The front top of a small camera drone needs a cover that holds the camera and guides the power key. Positions in mm from the floor under the rotors' middle; y ahead, z up.
- It stands on a flat deck at z 22, 34.2 wide, ending at y 51 with 9 mm corner radii.
- It is held from below at (±12.3, 37.5), where the deck's seats lie at z 26.1, each the floor of a round socket 3.34 in diameter and 0.7 deep that centres the cover.
- Behind it a battery ends at y 28.5, roof at z 33.8, lower front edge rounded to 2.5. It slides back 5. A connector 16.4 wide, up to z 28.2, passes between them.
- Camera head: 8 x 8 x 4.6, back at y 44.9, axis at x 0, z 26.4; lens 6.4 diameter, tip at y 52.
- Power key: 2.3 x 8.2 at (0, 35.7), top at z 34.1, pressed down 0.25. Its wider shoulder must stop at z 32.3.
- Yearly need: 100,000.

The cover is a thin box open at the bottom, so it is injection moulded in ABS with 1.1 mm walls and parted on its rim. One slide forms the 6.6 mm lens hole and the swelling round it, which stands about 0.7 mm proud of the front. The hole locates the lens with 0.1 mm of play all round but doesn't hold it; the camera's head is glued to the front wall, across a gap of 0.2 to 0.3 mm.

The key runs in a slot with 0.15 mm of play on each side. The roof is crowned, so a flat pad under the slot gives the key's shoulder a level stop at z 32.3.

Two bosses, 3.1 mm in diameter, come down from the roof to the seats at z 26.1. Their 1.1 mm pilots take 1.4 mm thread-forming screws from below, so no screw shows.

The rear wall stands 0.2 mm from the battery. Its foot has a cove for the battery's rounded edge, and an opening about 17 mm wide lets the connector through.

The model, in FreeCAD:

```python
"""Nose cover."""

import math
import FreeCAD as App
import Part
from FreeCAD import Vector

BODY_W, BODY_L, BODY_R, BODY_Y = 34.4, 87, 9, 7.5
SEAM = 17.5
DECK = 22
TOP = 34
CROWN = 0.8
TOP_R = 3
WALL = 1.1
DRAFT = 1
SIDE, FRONT, REAR = BODY_W / 2, BODY_Y + BODY_L / 2, BODY_Y - BODY_L / 2
SPLIT, GAP, HEEL_R = 28.6, 0.1, 2.5     # joint of nose and battery; the battery's rounded heel
PILOT = 1.1
BOSS_R = 1.55
NOSE_SCREWS = [(-12.3, 37.5), (12.3, 37.5)]
NOSE_BOSS_Z = 26.1
KEY_Y = 35.7
KEY_SIZE = (2.3, 8.2)
KEY_PLAY = 0.3
KEY_STOP = 32.3
LENS_D = 6.4
BEZEL, BEZEL_FACE, BEZEL_Y = (16, 8.5), (8.5, 7.6), 51.5
CAMERA_Z = 26.4
RIB = 1.2
BASE_TOP = DECK + RIB
PLUG_W = 16.4
PLUG_TOP = BASE_TOP + 5
X, Y, Z = Vector(1, 0, 0), Vector(0, 1, 0), Vector(0, 0, 1)


def tan(degrees):
    return math.tan(math.radians(degrees))


def posts(spots, z0, z1, r0, r1=None):
    """Round posts or holes from z0 to z1; with r1 they taper."""
    if r1 is None:
        return [Part.makeCylinder(r0, z1 - z0, Vector(x, y, z0)) for x, y in spots]
    return [Part.makeCone(r0, r1, z1 - z0, Vector(x, y, z0)) for x, y in spots]


def outline(arcs):
    """A closed wire of the arcs in turn, joined by straight lines."""
    edges = []
    for arc, following in zip(arcs, arcs[1:] + arcs[:1]):
        edges += [arc, Part.makeLine(arc.Vertexes[-1].Point, following.Vertexes[0].Point)]
    return Part.Wire(edges)


def slot(size, position, rotation):
    """The outline of a slot of overall length and width, centred on position."""
    length, width = size
    c = (length - width) / 2
    wire = outline([
        Part.makeCircle(width / 2, Vector(c, 0, 0), Z, -90, 90),
        Part.makeCircle(width / 2, Vector(-c, 0, 0), Z, 90, 270),
    ])
    return wire.transformed(App.Placement(position, rotation).toMatrix())


def across(wire, half):
    """A profile in the YZ plane, extruded by half to each side."""
    return Part.Face(wire).translated(X * -half).extrude(X * (2 * half))


def body_plan(inset, z):
    x, y0, y1 = SIDE - BODY_R, REAR + BODY_R, FRONT - BODY_R
    corners = [(x, y1, 0), (-x, y1, 90), (-x, y0, 180), (x, y0, 270)]
    return outline([Part.makeCircle(BODY_R - inset, Vector(cx, cy, z), Z, a, a + 90) for cx, cy, a in corners])


def drafted_body(inset, z0, z1):
    plans = [body_plan(inset + (z - SEAM) * tan(DRAFT), z) for z in (z0, z1)]
    return Part.makeLoft(plans, True, True)


def back(inset=0):
    """The crowned back that nose and battery are cut from; with an inset, the room in it."""
    ends = [Vector(0, y, TOP - CROWN - inset) for y in (REAR - 1, FRONT + 1)]
    crown = Part.Arc(ends[0], Vector(0, BODY_Y, TOP - inset), ends[1]).toShape()
    sides = Part.makePolygon([ends[1], Vector(0, FRONT + 1, TOP + 2), Vector(0, REAR - 1, TOP + 2), ends[0]])
    body = drafted_body(inset, DECK - 1, TOP + 1).cut(across(Part.Wire([crown] + sides.Edges), BODY_W))
    top = max(body.Faces, key=lambda f: f.CenterOfMass.z)
    return body.makeFillet(TOP_R - inset, top.Edges)


def wall_limit(y, way):
    """All that lies on the side `way` of a drafted cross wall's face, which stands at y on the deck."""
    points = [(y - way * 0.02, DECK - 2), (y + way * 0.16, TOP + 4), (y + way * 100, TOP + 4), (y + way * 100, DECK - 2)]
    return across(Part.makePolygon([Vector(0, *p) for p in points + points[:1]]), 30)


def nose_room(inset):
    return back(inset).common(wall_limit(SPLIT + GAP + inset, 1))


def plug_notch(way):
    """The slot in a cross wall that a half of the battery connector looks through."""
    y = SPLIT + way * (WALL + 0.4)
    z = PLUG_TOP + 0.2
    bottom = (PLUG_W + 1.2) / 2
    top = bottom - 8 / tan(87)
    points = [(-bottom, z - 8), (bottom, z - 8), (top, z), (-top, z)]
    wire = Part.makePolygon([Vector(px, y, pz) for px, pz in points + points[:1]])
    return Part.Face(wire).extrude(Vector(0, -way * 4, 0))


def lens_hole(y):
    return Part.makeCylinder(LENS_D / 2 + 0.1, FRONT + 2 - y, Vector(0, y, CAMERA_Z), Y)


def make_nose_cover():
    cover = back().common(wall_limit(SPLIT + GAP, 1))
    # A cove that the battery's heel lies in
    points = [(SPLIT - 1.2, DECK), (SPLIT + 1, DECK), (SPLIT + 1, DECK + HEEL_R), (SPLIT + GAP, DECK + HEEL_R), (SPLIT - 0.3, DECK + 1.1), (SPLIT - 1.2, DECK + 0.3)]
    cove = across(Part.makePolygon([Vector(0, *p) for p in points + points[:1]]), SIDE - 0.2)
    cover = cover.fuse(cove).removeSplitter()
    cover = cover.cut(Part.makeBox(2 * BODY_W, 2 * BODY_L, 5, Vector(-BODY_W, -BODY_L / 2, DECK - 5)))
    # The swelling round the lens
    upright = App.Rotation(X, 90)
    bezel = Part.makeLoft([
        slot(size, Vector(0, y, CAMERA_Z), upright)
        for y, size in ((FRONT - 0.3, BEZEL), (BEZEL_Y, BEZEL_FACE))
    ], True, True)
    cover = cover.fuse(bezel).removeSplitter()
    cover = cover.cut(nose_room(WALL))
    cover = cover.cut(lens_hole(FRONT - 2))
    cover = cover.cut(plug_notch(1))
    # The key's slot, with a level stop under it
    width, length = KEY_SIZE[0] + 2.4, KEY_SIZE[1] + 2.4
    stop = Part.makeBox(width, length, 0.8, Vector(-width / 2, KEY_Y - length / 2, KEY_STOP))
    cover = cover.fuse(stop).removeSplitter()
    key = slot((KEY_SIZE[1] + KEY_PLAY, KEY_SIZE[0] + KEY_PLAY), Vector(0, KEY_Y, KEY_STOP), App.Rotation(Z, 90))
    cover = cover.cut(Part.Face(key).extrude(Z * 3))
    # Screw bosses
    cover = cover.fuse(posts(NOSE_SCREWS, NOSE_BOSS_Z, KEY_STOP + 0.7, BOSS_R, BOSS_R + 0.08)).removeSplitter()
    cover = cover.cut(posts(NOSE_SCREWS, NOSE_BOSS_Z, KEY_STOP, PILOT / 2))
    return cover.removeSplitter()


result = make_nose_cover()
Part.show(result)
```
